Background: a plastic propeller guard is held to an underwater vehicle by one M4 screw. Plastic creeps, so the screw would soon be loose if it pressed on the guard alone. This part takes the clamping force instead.

- Guard: ABS, 15 mm thick, with an 8 mm hole. It must not rattle.
- Behind it: a flat aluminium lug with an M4 thread 10 mm deep. It is welded to the hull and painted with it.
- Screw: M4 × 25, stainless, with a 7 mm head, tightened to about 2 kN.
- The hull's coated skin is 6.5 mm from the screw's centreline and must not be touched.
- Sea water.
- Two for each vehicle, 60 a year.

The screw should press metal on metal, yet the guard must be held as well. So I make a tube with a flange. The shank is 0.1 mm shorter than its own guard, so 14.9 mm for a guard of 15 mm. Tightening squeezes the plastic by that 0.1 mm, about 0.1 / 15 × 2,200 = 15 MPa, and then the shank meets the lug and takes the rest.

A fixed length of 14.9 mm wouldn't ensure this, as a 15 mm plastic part easily varies by ±0.2 mm. A guard of 14.8 mm would rattle. One of 15.2 mm would need at least 0.3 / 15 × 2,200 × 63 mm² = 2.8 kN before the shank met the lug, more than the screw gives. So each guard is measured at its hole first, and its sleeve's shank is turned 0.1 mm shorter than that. The two then stay together as a pair, and a spare guard comes with its own sleeve.

The shank is 7.95 mm outside with a 4.5 mm bore. On its chamfered foot, 2 kN make about 70 MPa, which 6061 bears easily. The lug's paint is another matter: the screw stretches by only about 0.02 mm, so paint that yields as much leaves it loose. I therefore ask the lug's designer to have its whole end face masked before painting, so that guard and shank both stand on bare metal; the hull's zinc anode protects it. The flange is 12 mm across, which leaves 0.5 mm to the hull's skin, and 1.5 mm thick. That puts 8.4 to 8.8 mm of the screw into the lug's 10 mm of thread, depending on the guard.

It is a simple turned part from bar, anodised because it sits in sea water next to stainless steel. The model below shows the sleeve for a guard of exactly 15 mm; for any other, the measured thickness goes in as GUARD_T.

CAD program (FreeCAD, mm):

```python
"""Guard sleeve."""

import FreeCAD as App
import Part
from FreeCAD import Vector

EDGE = 0.3  # broken edges and lead-ins
CLEAR = {2: 2.4, 2.5: 2.7, 3: 3.4, 4: 4.5, 5: 5.5}  # clearance holes by thread
GUARD_T = 15  # nominal; each shank is turned to suit its own guard, measured at the hole
LUG_D = 12  # the lug's end face must be masked before painting, so that guard and shank stand on bare metal
GUARD_HOLE, GUARD_SCREW_SEAT, GUARD_NIP = 8, GUARD_T + 1.5, 0.1  # a flanged sleeve squeezes the guard by the nip, then takes the screw's load
SLEEVE_OUTSIDE = [(GUARD_HOLE - 0.05, GUARD_NIP, 0.2), (GUARD_HOLE - 0.05, GUARD_T), (LUG_D, GUARD_T), (LUG_D, GUARD_SCREW_SEAT, EDGE)]


def chamfered(outline):
    """A turned outline as radii and places from the axis round to the axis, with its chamfers worked in."""
    rows = [(0, outline[0][1]), *outline, (0, outline[-1][1])]
    spots = [Vector(row[0] / 2, 0, row[1]) for row in rows]
    points = []
    for k, row in enumerate(rows):
        points += [spots[k] + (spots[n] - spots[k]).normalize() * row[2] for n in (k - 1, k + 1)] if len(row) > 2 else [spots[k]]
    return points


def half_section(outline):
    points = chamfered(outline)
    return Part.Face(Part.makePolygon(points + points[:1]))


sleeve = half_section(SLEEVE_OUTSIDE).revolve(Vector(0, 0, 0), Vector(0, 0, 1), 360)
hole = Part.makeCylinder(CLEAR[4] / 2, GUARD_SCREW_SEAT + 2, Vector(0, 0, -1))

result = sleeve.cut(hole)
Part.show(result)
```
